At the driven end of a washing robot's brush, a short shaft passes through the hood's end plate and carries a chain sprocket outside. Its only bearing sits in this flange.

Datum: the shaft's axis and the plate's outer face.
- Plate: 5 mm thick, 42.3 mm hole, four M4 nuts behind it on a 56 mm circle, 90° apart.
- Bearing: two-row angular contact, sealed, 15 × 35 × 15.9 mm. To keep tilting loads low, its middle should lie at the plate's outer face. It goes in from the brush side.
- The shaft continues outwards at 15 mm diameter.
- The chain's plates run from 15.5 mm outside the plate; nothing may reach them.
- Chain pull up to 600 N, 21 mm outside the plate, at 300 rpm.
- Spray and dirty water.
- 150 a year.

The bearing is 15.9 mm wide and should straddle the plate's face, so half of its seat lies outside the plate's face and half reaches in through the hole. A 42 mm spigot reaches 8 mm in and centres it; the flange proper, 68 mm in diameter, stands 11 mm out. That leaves 4.5 mm to the chain.

The seat, 34.98 mm for a light press, opens towards the brush and ends in a floor on the chain side. The floor is relieved by 1 mm inside 28 mm, so only the outer ring can land on it and the inner ring turns free. A 16 mm hole lets the shaft out with little room for dirt.

The pull's moment is 600 N × 21 mm = 12.6 N m. Spread over screws nearly 40 mm apart, that is about 160 N for each of the two loaded M4 screws. Their heads are countersunk to stay out of the chain's way.

6061 bar, turned from both sides, needs no coating.

The model, in CadQuery:

```python
"""Brush flange. Its two-row bearing takes the chain's pull alone."""

import cadquery as cq

SIDES = (-1, 1)  # right, left
CLEAR = {3: 3.4, 4: 4.5, 5: 5.5, 6: 6.6, 8: 9, 10: 10.5}
SUNK = {3: 6.7, 4: 9}  # countersinks for ISO 10642
B3202 = (15, 35, 15.9)
TIGHT = 0.02
BRUSH_FLANGE_D, BRUSH_FLANGE_T, BRUSH_PILOT, BRUSH_PILOT_L, BRUSH_PCD, FLANGE_BORE = 68, 11, 42, 8, 56, 16
RELIEF_D, RELIEF = 28, 1  # so that only the outer ring meets the floor
BRUSH_HOLES = [(a * BRUSH_PCD / 8 ** 0.5, b * BRUSH_PCD / 8 ** 0.5) for a in SIDES for b in SIDES]


def turned(*corners):
    """Round piece whose half section runs through corners (diameter, z)."""
    return (
        cq.Workplane("XZ")
        .polyline([(d / 2, z) for d, z in corners])
        .close()
        .revolve(360, (0, 0), (0, 1))
    )


def bearing_flange(seat, floor):
    """z = 0 lies on the end plate."""
    smallest, largest = cq.selectors.RadiusNthSelector(0), cq.selectors.RadiusNthSelector(-1)
    return (
        turned((seat, -BRUSH_PILOT_L), (BRUSH_PILOT, -BRUSH_PILOT_L), (BRUSH_PILOT, 0), (BRUSH_FLANGE_D, 0), (BRUSH_FLANGE_D, BRUSH_FLANGE_T),
               (FLANGE_BORE, BRUSH_FLANGE_T), (FLANGE_BORE, floor + RELIEF), (RELIEF_D, floor + RELIEF), (RELIEF_D, floor), (seat, floor))
        .faces("<Z").edges().chamfer(0.5)
        .faces(">Z").edges(largest).chamfer(0.8)
        .faces(">Z").edges(smallest).chamfer(0.3)
        .edges("%CIRCLE").edges(largest).edges("<Z").chamfer(0.3)
        .faces(">Z").workplane(origin=(0, 0, 0))
        .pushPoints(BRUSH_HOLES)
        .cskHole(CLEAR[4], SUNK[4], 90)
    )


DRIVE_FLOOR = B3202[2] - BRUSH_PILOT_L

seat = B3202[1] - TIGHT

result = bearing_flange(seat, DRIVE_FLOOR)
```
